- Legs, hips and belly of a toy robot, seen from the front. The panel lies flat in the car and swings up 90°. Measures in mm from the ankle axis, panel upright; x from its middle.
- Ankle: pin Ø2, in slots from x ±25.7 to 31.9, shared with wheels of radius 11.8 from x ±28 outward.
- Knees: 32 up, 11 back. A stay fills x ±8.3; headed pins Ø2 enter from outside.
- Neck: 108.5 up, 1.5 forward; pin Ø2. The chest's lugs start at x ±9.3.
- Stop when upright: ribs at x ±24 to 25.4, 9.7 back, 27 to 33 up.
- Stop when flat: a step that meets its front 3.4 back, 46.4 to 48.3 up; above it a tab 12.6 wide passes through.
- Room in front: 3.2 at 29 up, widening to 7 at 42.
- Load: 5 N at the neck, 23 N from the stay.
- 200,000 a year.

The panel is seen only from the front, so I treat it as a relief: an ABS shell with 1.6 mm walls, open at a flat back 9.6 mm behind the ankle axis. Limbs and armour all face forward and leave the mould in one direction. Silver paint follows.

The hollow follows the limbs but not their armour, so under the plates the wall grows to between 2.2 and 4.3 mm. As drawn, the thick ones will sink on the painted front and slow the mould. Before it is made, the back must also be cored behind each plate that stands over 1 mm proud and is wider than 5 mm, to leave 1.6 mm there.

Hinge lugs stand at the three axes, with 2.1 mm holes drawn by slides. The ankle cheeks are 1.7 mm thick, at x 26 to 27.7, which fits between slot wall and wheel. Above them, bars start 13.5 mm from the axis and so clear the wheels. The knee lugs lie just outside the stay, at 8.6 to 11. Each bears half of 23 N on 2 × 2.4 mm, or 2.4 MPa. The neck lugs stand inside those of the chest.

A web between the shins lands on the step when the panel lies flat, and the gap above it lets the tab through. Upright, the backs of the feet meet the ribs. The armour on the feet reaches about 2.6 mm forward, inside the room there.

CAD program (build123d, mm):

```python
"""Leg panel, drawn upright with its front toward -y; the ankle axis lies at y = -74, z = 13.

ANKLE, KNEE and NECK are (y, z) with the panel flat in the car; upright() turns them into the drawing.
"""

import cmath
import math
from build123d import *

WALL = 1.6  # of shells
DRAFT = 1
RIB_DRAFT = 0.6
PIN_HEAD = 3.2
CLOSE_RUN = 2.1
ANKLE = (-74, 13)  # leg panel and running wheels on the base
NECK = (-182.5, 11.5)  # chest on the leg panel
KNEE = (-106, 24)  # stay on the leg panel
NECK_X = (6.5, 9)
CHEEK_X = (26, 27.7)
KNEE_X = (8.6, 11)
LEG_BACK = -64.4
LIMBS = [
    [(41.7, 8.8, 26, -75.3), (45, 8.6, 26.2, -75.3), (49.5, 9, 26, -74.3)],  # foot
    [(45, 11.5, 24.5, -72.8), (55, 9.3, 27, -75.6), (64, 9, 28, -76.2), (72, 10.5, 28, -74.3), (80, 14, 26.5, -70)],  # shin
    [  # thigh
        (57, 7.2, 19, -72), (66, 7.2, 22, -72.3), (75, 6.6, 25, -72), (83, 3, 27.8, -72.4), (91, 2, 25.5, -72.2),
        (99, 2, 22, -69.8)
    ],
]
TRUNK = [
    [(74.6, -5, 5, -72.3), (81, -8, 8, -73.4), (88, -13, 13, -74), (95, -14, 14, -73.5), (101, -12, 12, -71)],  # pelvis
    [(94, -21, 21, -69.8), (101, -21.3, 21.3, -70.3), (105.5, -25, 25, -71.3), (110, -27, 27, -72), (115, -26.5, 26.5, -72.3)],  # belly
]
ARMOUR = [
    [  # foot: toe cap, tongue, ankle guards
        (1.3, [(12.6, 42.2), (21.4, 42.2), (19.6, 45), (14.4, 45)]),
        (0.8, [(14.6, 44.6), (19.4, 44.6), (19.4, 48.6), (14.6, 48.6)]),
        (0.9, [(8.7, 42.4), (11.8, 42.4), (11.8, 48.8, 3), (8.7, 48.8)]),
        (0.9, [(22.4, 42.4), (25.6, 42.4), (25.6, 48.8), (22.4, 48.8, 3)]),
    ],
    [  # shin: guard, its diamond and stud, knee plate and knob, calf louvres, inner strip
        (1.1, [(17, 50), (21.5, 50.2), (23.6, 61.3), (23.4, 73), (21.6, 78), (17.6, 72.2), (12.6, 62), (15.8, 57)]),
        (1.9, [(21.8, 75), (18.6, 67.5), (17.4, 61.7), (19.9, 55), (22.7, 63)]),
        (2.5, [(19.4, 63.6, 1.1), (21.8, 63.6, 1.1), (21.8, 66.4, 1.1), (19.4, 66.4, 1.1)]),
        (0.8, [(24.2, 78.6), (26.9, 78.4), (28.2, 67.6), (24.6, 68)]),
        (1.7, [(25.1, 70.6, 1.6), (28.7, 70.6, 1.6), (28.7, 74.8, 1.6), (25.1, 74.8, 1.6)]),
        *[(0.8, [(24.2, z), (27.8, z + 1), (27.8, z + 2.4), (24.2, z + 1.4)]) for z in (54, 56.8, 59.6, 62.4)],
        (0.6, [(12.2, 50.4), (15, 50.4), (14.6, 56), (11.6, 61.4), (10.6, 58)]),
    ],
    [  # thigh: front plate and its rib, outer plate, hip diamond, side ridge, bellows, knee chevrons
        (1.2, [(8.5, 97), (17, 97.6), (19, 93.3), (16.2, 87.3), (14.6, 80.5), (11.7, 83.3), (8, 84.6), (10.2, 92)]),
        (1.9, [(11.2, 96.6), (16.4, 96.6), (14.4, 93), (14.4, 88.2), (12.8, 88), (12.6, 93)]),
        (1.5, [(20.8, 93.4), (24.2, 88.2), (22.8, 80.2), (20.2, 79.4), (15.8, 80.4), (17.8, 88)]),
        (1.1, [(21, 98), (25.2, 93), (25, 88.6), (19.8, 94.2)]),
        (0.8, [(25.2, 88), (27.9, 85.5), (27.2, 80.4), (23.8, 80.8)]),
        *[(0.8, [(11, z), (x, z), (x + 0.8, z + 1.2), (10.4, z + 1.2)]) for x, z in ((15.4, 72.4), (16.6, 74.7), (17.8, 77))],
        (1.3, [(7.7, 78), (14.6, 70), (10, 62), (7.5, 61.2)]),
        (2, [(8.6, 74.5), (12.2, 69.8), (8.9, 64.4)]),
    ],
]
ANKLE_RIVETS = ((10.9, 43.5), (10.9, 45.6), (10.1, 47.5), (23.3, 43.5), (23.3, 45.6), (24.1, 47.5))  # dimples in the ankle guards
TRUNK_ARMOUR = [
    [  # pelvis: hip plate, shield, its knob, piston, crotch
        (1.3, [(0, 83.6), (5.4, 80.8), (11.4, 92.2), (8.4, 97), (0, 97)]),
        (
            2.1,
            [
                (0, 85.3), (2.4, 85.2), (5, 82.6), (9.6, 92.2), (7.2, 96.3), (7, 101.6), (5.6, 101.6), (5.4, 96.7), (2.6, 94),
                (0, 93.8)
            ]
        ),
        (2.7, [(0, 90.5), (1.8, 90.5, 1), (1.8, 95.8, 1), (0, 95.8)]),
        (2, [(0, 97.6), (3.6, 97.6, 0.6), (3.6, 99.3, 0.6), (0, 99.3)]),
        (0.9, [(0, 78.6), (3.4, 79), (4.6, 82), (0, 84.4)]),
    ],
    [  # belly: breast plate and its point, cog, ribs with their wedges and studs
        (2.1, [(0, 100.2), (8.5, 106.6), (4, 109), (0, 109)]),
        (2.7, [(0, 102.6), (4.6, 106), (0, 106.4)]),
        (
            1.1,
            [
                (0, 107), (6.2, 107), (7, 109), (5.2, 109.6), (5.8, 111.6), (3.9, 111.4), (3.6, 113.3), (2, 112.4), (1.1, 114),
                (0, 114)
            ]
        ),
        (1.5, [(8, 113.5), (11.8, 104.3), (25.8, 107.4), (26.8, 114.2)]),
        (2.3, [(17.5, 109.3), (25.4, 110.1), (24.8, 113.6)]),
        (2.3, [(13, 107.1, 1.1), (15.4, 107.1, 1.1), (15.4, 109.5, 1.1), (13, 109.5, 1.1)]),
    ],
]
LEG_WEB, LEG_WEB_Y = [(0, 55.8), (4, 54.8), (10, 51.5), (15, 51.5), (15, 60.8), (0, 60.8)], -70.5
ANKLE_BAR, ANKLE_BAR_Y, ANKLE_BAR_WALL = [(26, 26.5), (31.4, 26.5), (31.4, 48, 1.5), (26, 48)], (-76.5, -67), 1.5
ANKLE_BRIDGE, ANKLE_BRIDGE_Y = [(20, 41.8), (27, 41.8), (27, 48.2), (20, 48.2)], -73
ANKLE_CHEEK = [(-76.7, 10.3, 2.7), (-71.3, 10.3, 2.7), (-67, 24), (-67, 28), (-76, 28)]
KNEE_LUG = [(-70, 42.2), (-60.3, 42.3, 2.7), (-60.3, 47.7, 2.7), (-64.5, 49), (-70, 49)]
NECK_CHEEK = [
    (-71.5, 111), (-66, 111), (-66, 114.5), (-72.8, 124.2, 2.7), (-78.2, 124.2, 2.7), (-78.2, 118.8, 2.7), (-71.5, 114.5)
]


def side(x):
    """The plane across the toy at x; sketches on it are (y, z)."""
    return Plane.YZ.offset(x)


def front(y):
    """The plane at y that faces forward, toward -y; sketches on it are (x, z)."""
    return Plane.XZ.offset(-y)


def both(*shapes):
    return [copy for shape in shapes for copy in (shape, shape.mirror(Plane.YZ))]


def whole(half):
    """A symmetric outline from its half at +x."""
    return [*half, *((-x, *rest) for x, *rest in reversed(half) if x)]


def polar(start, length, angle):
    return start[0] + length * math.cos(math.radians(angle)), start[1] + length * math.sin(math.radians(angle))


def bearing(start, end):
    return math.degrees(math.atan2(end[1] - start[1], end[0] - start[0]))


def inset(corners, by):
    """Corners (u, v, radius) moved inward, so that each side moves by `by`."""
    spots = [complex(*corner[:2]) for corner in corners]
    hand = math.copysign(1, sum((a.conjugate() * b).imag for a, b in zip(spots, spots[1:] + spots[:1])))
    moved = []
    for k, (spot, corner) in enumerate(zip(spots, corners)):
        before, after = (step / abs(step) for step in (spot - spots[k - 1], spots[(k + 1) % len(spots)] - spot))
        turn = after / before
        spot += 1j * hand * by * (before + after) / (1 + turn.real)
        radius = max(corner[2] - by * hand * math.copysign(1, turn.imag), 0.2) if corner[2:] and corner[2] else 0
        moved.append((spot.real, spot.imag, radius))
    return moved


def outline(plane, corners, by=0):
    """A closed wire through corners (u, v) or (u, v, radius)."""
    corners = inset(corners, by)
    spots = [complex(u, v) for u, v, _ in corners]
    turns = []
    for k, (spot, (_, _, radius)) in enumerate(zip(spots, corners)):
        back, ahead = spots[k - 1] - spot, spots[(k + 1) % len(spots)] - spot
        half = abs(cmath.phase(ahead / back)) / 2
        reach = min(radius / math.tan(half), 0.48 * abs(back), 0.48 * abs(ahead))
        back, ahead = back / abs(back), ahead / abs(ahead)
        turns.append(
            [spot + back * reach, spot + (back + ahead) * reach / (2 + 2 * math.sin(half)), spot + ahead * reach]
            if reach > 0.001
            else [spot]
        )
    turns = [[plane.from_local_coords((spot.real, spot.imag)) for spot in turn] for turn in turns]
    edges = []
    for turn, following in zip(turns, turns[1:] + turns[:1]):
        edges += [Edge.make_three_point_arc(*turn)] if turn[1:] else []
        edges.append(Edge.make_line(turn[-1], following[0]))
    return Wire(edges)


def lean(height, draft=DRAFT):
    return abs(height) * math.tan(math.radians(draft))


def prism(plane, corners, height, draft=0, by=0):
    """An outline drawn out from its plane; draft narrows it on the way."""
    if draft:
        return Solid.make_loft(
            [outline(plane, corners, by), outline(plane.offset(height), corners, by + lean(height, draft))], ruled=True
        )
    return Solid.extrude(Face(outline(plane, corners, by)), plane.z_dir * height)


def post(plane, at, d, height, draft=0):
    """A round boss or hole that starts with diameter d on a plane."""
    base = Plane(plane.from_local_coords(tuple(at[:2])), z_dir=plane.z_dir * math.copysign(1, height))
    return Solid.make_cone(
        d / 2, d / 2 - lean(height, draft), abs(height), base
    ) if draft else Solid.make_cylinder(d / 2, abs(height), base)


def rod(at, d, x0, x1, draft=0):
    """A round along x through (y, z)."""
    return post(side(x0), at, d, x1 - x0, draft)


def slab(x0, x1, y0, y1, z0, z1):
    return Solid.make_box(x1 - x0, y1 - y0, z1 - z0, Plane((x0, y0, z0)))


def blade(profile, x0, x1, parting, draft=RIB_DRAFT, by=0):
    """A side profile between x0 and x1, which thins both ways from the height `parting`."""
    x0, x1, low, high = x0 + by, x1 - by, min(c[1] for c in profile) - 1, max(c[1] for c in profile) + 1
    heights = [low, *([parting] if low + 1.01 < parting < high - 1.01 else []), high]
    shift = [
        (
            abs(z - parting)
            if low + 1 < z < high - 1 or len(heights) > 2
            else (z - parting) * (1 if parting < (low + high) / 2 else -1)
        ) * lean(1, draft)
        for z in heights
    ]
    wedge = [*((x1 - s, z) for s, z in zip(shift, heights)), *((x0 + s, z) for s, z in zip(shift[::-1], heights[::-1]))]
    return (prism(side(x0 - 1), profile, x1 - x0 + 2, by=by) & prism(front(300), wedge, 600)).solid()


def sunk(cutters, body):
    """What of the cutters lies outside a body that is set in: they leave recesses of even depth."""
    return [solid for cutter in cutters for solid in cutter.cut(body).solids()]


def limb(rows, back, by=0):
    """A rounded relief that stands on the plane y = back; its two ends lean in, for draft."""
    wires = []
    for k, (z, x0, x1, y) in enumerate(rows):
        end = (k == 0) - (k == len(rows) - 1)
        middle, half, depth = (x0 + x1) / 2, (x1 - x0) / 2 - by, back - y - by
        curve = [(-1, 0), (-0.96, 0.77), (-0.6, 1.215), (0.6, 1.215), (0.96, 0.77), (1, 0)]
        poles = [(middle + half * u, back - depth * v, z + end * (by + lean(depth * v, 3))) for u, v in curve]
        wires.append(Wire([Edge.make_bezier(*poles), Edge.make_line(poles[-1], poles[0])]))
    return Solid.make_loft(wires)


def plated(rows, back, plates):
    """Armour on a limb. An outline that starts on the middle line is a half; the others have a twin at -x if the limb lies on it."""
    solids = []
    for proud, corners in plates:
        centred = corners[0][0] == 0
        plate = prism(front(back + 1), whole(corners) if centred else corners, 22, RIB_DRAFT) & limb(rows, back, -proud)
        solids += both(*plate.solids()) if rows[0][1] < 0 and not centred else plate.solids()
    return solids


def leg_body(by=0):
    back = LEG_BACK + 0.9 + by
    web = prism(front(back), whole(LEG_WEB), back - LEG_WEB_Y - by, DRAFT, by)
    return [*both(*(limb(rows, back, by) for rows in LIMBS)), *(limb(rows, back, by) for rows in TRUNK), web]


def upright(at):
    """Where a place of the car lies on the leg panel as it is drawn."""
    return polar(ANKLE, math.dist(ANKLE, at), bearing(ANKLE, at) - 90)


def fin(profile, x0, x1, parting):
    """A lug of the panel, which thins both ways from y = parting."""
    return Rot(-90, 0, 0) * blade([(-z, y, *rest) for y, z, *rest in profile], x0, x1, parting)


def leg_holes():
    return [rod(upright(at), CLOSE_RUN, x0 - 0.5, x1 + 0.5) for at, (x0, x1) in ((ANKLE, CHEEK_X), (KNEE, KNEE_X), (NECK, NECK_X))]


back, (bar_front, bar_back) = LEG_BACK + 0.9, ANKLE_BAR_Y
with BuildPart() as panel:
    add(leg_body())
    for rows, plates in zip(LIMBS, ARMOUR):
        add(both(*plated(rows, back, plates)))
    for rows, plates in zip(TRUNK, TRUNK_ARMOUR):
        add(plated(rows, back, plates))
    add(
        both(
            prism(front(bar_back), ANKLE_BAR, bar_back - bar_front, DRAFT),
            prism(front(back), ANKLE_BRIDGE, back - ANKLE_BRIDGE_Y, DRAFT)
        )
    )
    add(both(prism(front(bar_back), ANKLE_BAR, bar_back - bar_front - WALL, DRAFT, ANKLE_BAR_WALL)), mode=Mode.SUBTRACT)
    add(leg_body(WALL), mode=Mode.SUBTRACT)
    add(slab(-40, 40, LEG_BACK, 0, 0, 130), mode=Mode.SUBTRACT)
    add(
        both(
            *(
                fin(profile, *run, y)
                for profile, run, y in (
                    (ANKLE_CHEEK, CHEEK_X, ANKLE[0]), (KNEE_LUG, KNEE_X, LEG_BACK), (NECK_CHEEK, NECK_X, upright(NECK)[0])
                )
            )
        )
    )
    add(both(*leg_holes()), mode=Mode.SUBTRACT)
    add(both(rod(upright(KNEE), PIN_HEAD + 0.6, KNEE_X[1] + 0.3, 33)), mode=Mode.SUBTRACT)  # a straight way for the knee pins
    dimples = [post(front(back - 20), at, 0.9, -20) for at in ANKLE_RIVETS]
    add(both(*sunk(dimples, limb(LIMBS[0], back, -0.4))), mode=Mode.SUBTRACT)

result = panel.part
```
